This part ties the two shoulder straps of a worn load-carrying exoskeleton to its back frame. It lies on the front faces of two horizontal bars, each 14 mm high and reaching 50 mm either side of the midline, with centre lines 84 mm apart; each takes two M5 screws, 16 mm either side of the midline. Measured from the lower bar's centre line, each 25 mm strap starts 28 mm up and runs upward, held by two M4 screws with nuts, 75 mm from the midline and 37 and 53 mm up. A foam pad is glued to the front. When the machine is lifted by its straps with a jerk, each may pull 180 N forward. It meets rain and sweat, and 100 are needed a year.

The strap screws lie 25 mm beyond the ends of the bars, so the part is a cross: a spine over both bars, with an arm to each strap. Flat on both faces, it can be laser cut from sheet, and the nuts have free space behind the arms.

The spine is 56 mm wide and 104 high. The arms reach 88.5 mm from the midline, which covers the webbing's full width, and taper from 44 mm high at the root to 36 at the tip. In 2.5 mm sheet the root has a section modulus of 44 × 2.5² / 6 = 46 mm³. A pull of 180 N on a lever of 47 mm gives 185 MPa there. The strips beside the window are twisted as well, so the sheet is 7075-T6, which yields near 500 MPa. Radii of 15 mm ease the inside corners. A 24 × 56 mm window between the bars saves weight where no screw sits. The plate is tumbled and anodised against sweat.

CAD program (CadQuery, mm):

```python
"""Back plate. X runs across from the midline, Y up from 276 mm below the lower bar's centre line, Z forward from the bars' front faces."""

import cadquery as cq

RIGHT, LEFT = -1, 1
NARROW_WEB = 25
BAR_Z = (276, 360)
BAR_SCREWS, PLATE_T, BACK_PLATE_Z, YOKE_Z, SPINE_W = (-16, 16), 2.5, (266, 370), (304, 340), 56
SHOULDER_Y = 75
SHOULDER_SCREWS = (9, 25)
CLEARANCE = {2: 2.4, 2.5: 2.9, 3: 3.4, 4: 4.5, 5: 5.5, 6: 6.6}

BAR_HOLES = [(y, z) for y in BAR_SCREWS for z in BAR_Z]
SHOULDER_HOLES = [(side * SHOULDER_Y, YOKE_Z[0] + distance) for side in (RIGHT, LEFT) for distance in SHOULDER_SCREWS]


def make_back_plate():
    (low, top), (under, over), wide, narrow = BACK_PLATE_Z, YOKE_Z, SHOULDER_Y + NARROW_WEB / 2 + 1, SPINE_W / 2
    half = [(narrow, low), (narrow, under - 4), (wide, under), (wide, over), (narrow, over + 4), (narrow, top)]
    window = (
        cq.Workplane("XY")
        .center(0, sum(BAR_Z) / 2)
        .rect(24, 56)
        .extrude(PLATE_T)
        .edges("|Z")
        .fillet(10)
    )
    return (
        cq.Workplane("XY")
        .polyline(half + [(-y, z) for y, z in half[::-1]])
        .close()
        .extrude(PLATE_T)
        # inner corners, shoulder corners, spine ends
        .edges("|Z").edges("not (<X or >X or <Y or >Y)").fillet(15)
        .edges("|Z").edges("<X or >X").fillet(4)
        .edges("|Z").edges("<Y or >Y").fillet(8)
        .cut(window)
        .faces(">Z").workplane(origin=(0, 0, 0))
        .pushPoints(BAR_HOLES).hole(CLEARANCE[5])
        .faces(">Z").workplane(origin=(0, 0, 0))
        .pushPoints(SHOULDER_HOLES).hole(CLEARANCE[4])
    )


result = make_back_plate()
```
